- Slides along a toy's upper arm to lock either its shoulder joint or its elbow, never both.
- Datum: the shoulder pivot; the elbow pivot is 28.1 mm along the arm.
- Arm: 4.25 mm thick. Its outer face has a groove 4 mm wide and 2.1 mm deep, from 5.6 to 22.4 mm. A 4 mm slot goes on through to the inner face and allows 5.2 mm of travel.
- Both joints have a fork 0.25 mm off the outer face: a notch 4 mm wide and 2.65 mm deep, between 5.4 and 8 mm from its pivot.
- Half way, both joints must be free.
- It stays where a finger leaves it. The finger works it from the inner face, where a 6 mm cap is given; its press hole is 2.5 mm deep and has three crush ribs on a 3 mm circle.
- Load at a fork: up to 65 N sideways.
- 100,000 a year.

Groove length less travel leaves a bolt of 11.6 mm. At either end of its travel it enters one fork by 2.4 mm; half way it clears both by 0.2 mm.

The bolt is 3.8 mm wide, for the 4 mm groove and notches, and 4.55 mm deep. It stands 2.65 mm above the arm's face to reach into the forks. The fork pushes on it 1.45 mm above that face, and the groove holds it below. If only the 2.4 mm in the fork carries the 65 N, the bolt shears along the face at about 7 MPa and bends at about 16 MPa; ABS yields at about 40 MPa. Two small wings, 1.5 mm thick, ride on the arm's face and keep the bolt off the groove's floor.

A 3.75 mm stud passes through the slot and ends in a 3.08 mm peg for the cap. A groove in the stud takes a 2.5 × 1 mm O-ring. At 4.5 mm outside it is squeezed in the 4 mm slot, and that friction holds the setting without a moulded spring that could tire.

Bolt and stud are one ABS moulding, parted through the stud's axis, so the ring's groove draws freely.

The part in CadQuery (millimetres):

```python
"""Punch selector. A bolt; y runs from its middle toward the elbow, and x outward, with the arm's inner face at 8 and its outer face at 12.25. Its stud passes through the upper arm, with a ring that brakes it and a cap for a knob."""

import cadquery as cq

WALL = 1.5
GAP = 0.25                                # running play, on a diameter or end to end
GRIP = 0.08                               # a pressed peg is so much larger than the circle of the ribs in its hole
LEAD = 0.4
BORE = 4
HOLE = 3
STUD = BORE - GAP
PEG = HOLE + GRIP
CAP_PEG = 2.4
SCORE_RING_BORE = 2.5
UPPER_ARM_IN = 8
UPPER_ARM_OUT = 12.25
SELECTOR_LONG, SELECTOR_WIDE, SELECTOR_THROW = 11.6, 3.8, 5.2    # slid up it locks the shoulder joint, slid down the elbow
SELECTOR_SUNK = 2.1
SELECTOR_OUT = 14.9
SELECTOR_RING_X = 9.55

half, wide, knob = SELECTOR_LONG / 2, SELECTOR_WIDE / 2, UPPER_ARM_IN - GAP
groove = [(SELECTOR_RING_X + side * 0.65, d / 2) for side, d in ((1, STUD), (1, SCORE_RING_BORE), (-1, SCORE_RING_BORE), (-1, STUD))]
tip = knob - CAP_PEG

bolt_in = UPPER_ARM_OUT - SELECTOR_SUNK + 0.2
bolt = (
    cq.Workplane("XY")
    .box(SELECTOR_OUT - bolt_in, 2 * half, 2 * wide, centered=(False, True, True))
    .translate((bolt_in, 0, 0))
)
flange = (
    cq.Workplane("XY")
    .box(WALL, 2 * (half - SELECTOR_THROW / 2 - 0.2), 2 * (wide + 1.1), centered=(False, True, True))
    .translate((UPPER_ARM_OUT, 0, 0))
)
stud = (
    cq.Workplane("XY")
    .polyline([
        (UPPER_ARM_OUT, 0),
        (UPPER_ARM_OUT, STUD / 2),
        *groove,
        (knob, STUD / 2),
        (knob, PEG / 2),
        (tip + LEAD, PEG / 2),
        (tip, PEG / 2 - LEAD),
        (tip, 0),
    ])
    .close()
    .revolve(360, (0, 0, 0), (1, 0, 0))
)

result = bolt.union(flange).union(stud)
```
